- A lamp holder for a 24 V dashboard gauge needs an insulating end that carries its live terminal.
- Datum: the face that meets the holder's tube; plus is into the tube.
- Tube: bore 11.4, flange Ø13.8.
- Earthed metal shell: bore 9.8, wall 0.5. Its foot stands on the datum face and must be kept central.
- Terminal: Ø4 knurled shank along the axis, with a Ø6 flange that rests at +1.6. Pulling the wire loads it with up to 25 N; a spring adds 4.4 N.
- A metal cap, rolled shut, holds the disc to the tube: inside Ø13.8, floor at −1.2, corner radius 1.15, centre hole Ø6.4, outer face at −1.55.
- Live and earthed metal must never touch.
- −20 to 70 °C, 50,000 a year.

Insulation, stiffness under the rolled cap and a low price point to injection moulded PA6-GF30.

The rim fills the cap: Ø13.8, 1.2 thick, with a lower edge of radius 1.15. Above it a Ø9.4 boss enters the shell's 9.8 bore with 0.2 a side and centres its foot. The boss is 1.6 high, so its top also carries the terminal's flange. That leaves 1.9 mm between the Ø6 flange and the earthed shell.

Below, a Ø6.2 boss passes the cap's hole and ends at −1.75, 0.2 beyond the metal, so the live shank is sleeved all the way through. The bore is Ø3.97 and grips the knurled Ø4 shank over 3.35 mm.

One side of the disc is cut to a flat, 0.7 deep. The gate sits there, so what is left of it cannot foul the cap.

CAD program (FreeCAD, mm):

```python
"""Holder disc. Its upper boss centres the shell's foot."""

import math

import FreeCAD as App
import Part
from FreeCAD import Vector

KNURL_GRIP = 0.015  # a knurled seat is drawn without the crests that stand 0.05 to 0.1 proud of it
TUBE_FLANGE_D = 13.8
CAP_T = 0.35
CAP_CORNER = 1.5
CAP_HOLE = 6.4
BULLET_D = 4
DISC_T, DISC_BOSS_H, DISC_FLAT = 1.2, 1.6, 0.7
SHELL_BORE = 9.8

bore, boss, spigot = (BULLET_D - 2 * KNURL_GRIP) / 2, CAP_HOLE / 2 - 0.1, SHELL_BORE / 2 - 0.2
rim, foot = TUBE_FLANGE_D / 2, -DISC_T - CAP_T - 0.2
spigot_round, rim_round = 0.5, CAP_CORNER - CAP_T


def corner_arc(x, z, radius, start, end):
    """Arc in the XZ plane about (x, z), angles in degrees."""
    points = []
    for angle in (start, (start + end) / 2, end):
        a = math.radians(angle)
        points.append(Vector(x + radius * math.cos(a), 0, z + radius * math.sin(a)))
    return Part.Arc(*points).toShape()


profile = Part.Wire([
    Part.makeLine(Vector(bore, 0, DISC_BOSS_H), Vector(spigot - spigot_round, 0, DISC_BOSS_H)),
    corner_arc(spigot - spigot_round, DISC_BOSS_H - spigot_round, spigot_round, 90, 0),
    Part.makePolygon([
        Vector(spigot, 0, DISC_BOSS_H - spigot_round),
        Vector(spigot, 0, 0),
        Vector(rim, 0, 0),
        Vector(rim, 0, -DISC_T + rim_round),
    ]),
    corner_arc(rim - rim_round, -DISC_T + rim_round, rim_round, 0, -90),
    Part.makePolygon([
        Vector(rim - rim_round, 0, -DISC_T),
        Vector(boss, 0, -DISC_T),
        Vector(boss, 0, foot),
        Vector(bore, 0, foot),
        Vector(bore, 0, DISC_BOSS_H),
    ]),
])
disc = Part.Face(profile).revolve(Vector(0, 0, 0), Vector(0, 0, 1), 360)

# a flat keeps the gate clear of the cap
gate = Part.makeBox(2 * DISC_FLAT, 2 * rim, 2 * rim, Vector(rim - DISC_FLAT, -rim, -rim))

result = disc.cut(gate)
Part.show(result)
```
